A rover's suspension pivots sit between upright steel plates. This part sets the plates' spacing while the frame is welded, and stays in it.

- Four parallel plates, each 4 mm thick, have their centres at -138, -86, 86 and 138 mm from the axle plane.
- Each plate has an open slot in its edge, 4.2 mm wide and 8 mm deep. The four slots are in line.
- The 48 mm gap within each outer pair receives four suspension pivots, bolted through 10.2 mm holes that lie 113 to 177 mm to the sides of the slots. Shims of 1 to 3 mm later correct small errors.
- Nothing may stand proud of the plates' slotted edges, because another plate lies across them.
- The part must go in by hand, straight into the slots, and be weldable to structural steel.
- 40 are needed a year.

The spacing has to come from the part itself, not from a welder's rule. I cut a comb from 4 mm S355 by laser, so all four slots are made in one setting and the steel suits the frame's welds.

The slots are 4.2 mm wide, which leaves 0.1 mm on each side of a plate. At the comb, two neighbouring plates can therefore change their gap by no more than 0.2 mm before welding, well within what the shims correct. Out at the pivots the comb alone does not hold the gap: over its 4 mm thickness the same play lets a plate turn by about 3 degrees, which is over 5 mm at the nearest pivot, more than the shims correct. A 48 mm long spacer must therefore be bolted between the plates at every pivot before they are welded.

The comb is 16 mm high and its slots are 8 mm deep. With the plates' own 8 mm slots they form a half lap, and the comb's back ends flush with their edges. At 296 mm long, it has about 8 mm of metal outside each end slot, so the outer plates are held on both sides. The corners have a 2 mm radius.

CAD program (CadQuery, mm):

```python
"""Bulkhead comb."""

import cadquery as cq

PLATE = 4
FIT = 0.1
PIVOT_U = 112
PIVOT_GAP = 48
BULKHEAD_U = [s * PIVOT_U + k * (PIVOT_GAP + PLATE) / 2 for s in (-1, 1) for k in (-1, 1)]
COMB_H = 16


def make_bulkhead_comb():
    """Cross-lapped with the four bulkheads, it spaces them for welding. Its back is y = 0."""
    slots = (
        cq.Workplane("XY")
        .pushPoints([(u, COMB_H) for u in BULKHEAD_U])
        .box(PLATE + 2 * FIT, COMB_H, PLATE)
    )
    return (
        cq.Workplane("XY")
        .box(2 * BULKHEAD_U[-1] + 5 * PLATE, COMB_H, PLATE, centered=(True, False, True))
        .edges("|Z")
        .fillet(2)
        .cut(slots)
    )


result = make_bulkhead_comb()
```
